This wheel drives one rotor of a toy quadcopter from a small motor, at a ratio of 6:1. Datum: the rotor axis, and the upper face of the shaft's head, z = 0, in mm.
- Pinion: 11 teeth, module 0.4, 20°, profile shift +0.35, teeth thinned by 0.04; 15.4 from the axis, from z = 1.6 to 4.6, the lowest 0.4 bevelled.
- Shaft: knurled seat of 2.02 diameter up to z = 4.45, on a head 3.2 across.
- A thrust washer, 5 across, lies above the wheel with its lower face at z = 4.85. It takes the lift, 0.7 N.
- Torque up to 8.7 mN m at 5,400 rpm, without grease, in a pod open to dust.
- With the propeller off, the wheel drops onto a tube, 5.4 bore and 7 outside, whose top is at z = 2.25. It must stay in mesh.
- As light as is sensible; 400,000 a year.

Six times eleven gives 66 teeth. The pinion is shifted by +0.35, so the wheel takes -0.35 and the centres stay at 15.4 mm. Tooth force is only 8.7 / 13.2 = 0.66 N, so a 2 mm face is plenty, and it lies wholly within the pinion's length. I thin the teeth by 0.08 mm, which makes 0.12 mm of backlash with the pinion.

Moulded acetal runs dry and wears slowly. The bore is 1.99 mm, pressed on the 2.02 mm knurl, with a countersink to start it. The hub fills the 4.85 mm between head and washer, so lift passes straight through it.

Between hub and rim the web is 0.9 mm thick, with five 7 mm holes to save mass. The holes start 3.7 mm from the axis, which leaves the web whole where the 7 mm tube catches it. The drop is 0.4 mm, and the teeth stay engaged.

CAD program (build123d, mm):

```python
"""Main gear. The rotor axis is z; the upper face of the shaft's head, the brief's z = 0, lies at z = 88 here."""

import math
from build123d import *

DRAFT = 1.0
BORE_DRAFT = 0.6
MODULE = 0.4
GEAR_TEETH = 66
SHIFT = 0.35
GEAR_THINNED = 0.08
DECK_Z = 93.5
BUSH_PROUD, END_PLAY, WASHER = 0.2, 0.3, (2.2, 5, 0.3)
SHAFT_Z = 88
GEAR_BORE = 1.99
GEAR_Z, GEAR_FACE, GEAR_WEB, GEAR_HUB, GEAR_HOLES = 90.1, 2, 0.9, 4.6, (5, 7.2, 7)
GEAR_RIM, GEAR_TOP = MODULE * GEAR_TEETH / 2 - 1.7, DECK_Z - BUSH_PROUD - WASHER[2] - END_PLAY / 2


def polar(r, angle):
    return r * math.cos(math.radians(angle)), r * math.sin(math.radians(angle))


def taper(d, z0, z1, draft=BORE_DRAFT):
    """A drafted pin along z: d across at z0, wider toward z1 (narrower, if the draft is negative)."""
    foot, length = Plane((0, 0, z0), z_dir=(0, 0, z1 - z0)), abs(z1 - z0)
    return Solid.make_cone(d / 2, d / 2 + length * math.tan(math.radians(draft)), length, foot) if draft else Solid.make_cylinder(d / 2, length, foot)


def gear_outline(teeth, shift, thinned):
    """Involute teeth of 20 degrees, the first one on +x."""
    pressure, pitch = math.radians(20), MODULE * teeth / 2
    base, tip, root = pitch * math.cos(pressure), pitch + MODULE * (0.95 + shift), pitch - MODULE * (1.25 - shift)
    involute = lambda r: math.tan(math.acos(base / r)) - math.acos(base / r)
    half = lambda r: math.degrees((MODULE * (math.pi / 2 + 2 * shift * math.tan(pressure)) - thinned) / (2 * pitch) + involute(pitch) - involute(max(r, base)))
    radii = (root, (root + 1.3 * tip) / 2.3, tip)
    edges = []
    for k in range(teeth):
        middle = 360 * k / teeth
        up, down = ([polar(r, middle + side * half(r)) for r in radii] for side in (-1, 1))
        edges += [Edge.make_three_point_arc(*up), Edge.make_line(up[-1], down[-1]), Edge.make_three_point_arc(*down[::-1]), Edge.make_line(down[0], polar(root, middle + 360 / teeth - half(root)))]
    return Face(Wire(edges))


with BuildPart() as gear:
    with BuildSketch(Plane.XY.offset(GEAR_Z)):
        add(gear_outline(GEAR_TEETH, -SHIFT, GEAR_THINNED))
    extrude(amount=GEAR_FACE)
    add([taper(2 * GEAR_RIM, GEAR_Z + GEAR_FACE / 2 + s * GEAR_WEB / 2, GEAR_Z + GEAR_FACE / 2 + s * 2, 3) for s in (-1, 1)], mode=Mode.SUBTRACT)
    add([taper(GEAR_HUB, GEAR_Z + GEAR_FACE / 2, z, -DRAFT) for z in (SHAFT_Z, GEAR_TOP)])
    with Locations((0, 0, GEAR_TOP)):
        with PolarLocations(GEAR_HOLES[1], GEAR_HOLES[0]):
            Hole(GEAR_HOLES[2] / 2)
    with Locations(Plane((0, 0, SHAFT_Z), z_dir=(0, 0, -1))):
        CounterSinkHole(GEAR_BORE / 2, GEAR_BORE / 2 + 0.2, counter_sink_angle=90)

result = gear.part
```
